Close the infeed side of a robot cell so that people can see in but not reach in, even when someone leans on it with 500 N. The frame's opening spans 495 mm each side of the belt's middle and 650 to 1,950 above the floor, with slots all round it 8.2 wide and 12.2 deep for pane and rubber gasket, which butt at the corners; a fixed infeed plate, 176 wide with its faces at 871 and 876, comes through, and goods up to 16 mm thick ride in on it. What can be reached behind allows an opening no higher than 20 mm above that plate, and 40 cells are built a year.

Polycarbonate is clear and does not shatter when someone falls against it. The pane is routed from 5 mm sheet to 1,010 × 1,320, so that each edge goes 10 mm into its slot with room left for the gasket. Under a push the sheet bows rather than breaks; even bowed by 40 mm it draws in only 8 × 40²/(3 × 990) = 4.3 mm in all, and the edges stay held.

The corners are cut off by 22 mm, because the gasket ends at the opening's corners and would leave a square corner bare in the slot.

The goods' opening is 184 wide, 4 mm clear of the plate on each side. It runs from 869 to 896: 2 mm under the plate and exactly 20 above it, so 16 mm goods pass with 4 to spare. That is the limit itself, so the gap is gauged at assembly. Its corners are rounded 5.5 mm, which suits the cutter and starts no cracks.

CAD program (CadQuery, mm):

```python
"""Side pane of the infeed side. x runs across the belt from its middle; y runs up from the middle of the frame's opening, 1300 above the floor; z = 0 is the middle of the sheet."""

import cadquery as cq

DECK_Z, TOP_Z = 605, 1995  # foot and head of the upper frame and the guard
GUARD_Y = 540
PROFILE = 45
SIDE_OPENING = (2 * (GUARD_Y - PROFILE), TOP_Z - DECK_Z - 2 * PROFILE)
PANE_T, BITE = 5, 10  # bite: how far the pane goes into its slots
PORT_H, PORT_CORNER, PORT_GAP, PORT_SILL = 20, 5.5, 4, 2  # the pane's gaps: beside, and over or under, what passes it

BED_TOP = 873
BELT_T = 2
ROLLER_W = 176
INFEED_TOP, INFEED_W = BED_TOP + BELT_T + 1, ROLLER_W
TRANSFER_T = 5

w, h = SIDE_OPENING
pane = (
    cq.Workplane("XY")
    .box(w + 2 * BITE, h + 2 * BITE, PANE_T)
    .edges("|Z")
    .chamfer(2 * BITE + 2)
)

# the slot for infeed plate and goods
middle = (TOP_Z + DECK_Z) / 2
sill, top = INFEED_TOP - TRANSFER_T - PORT_SILL, INFEED_TOP + PORT_H
port = (
    cq.Workplane("XY")
    .box(INFEED_W + 2 * PORT_GAP, top - sill, 2 * PANE_T)
    .edges("|Z")
    .fillet(PORT_CORNER)
    .translate((0, (sill + top) / 2 - middle, 0))
)

result = pane.cut(port)
```
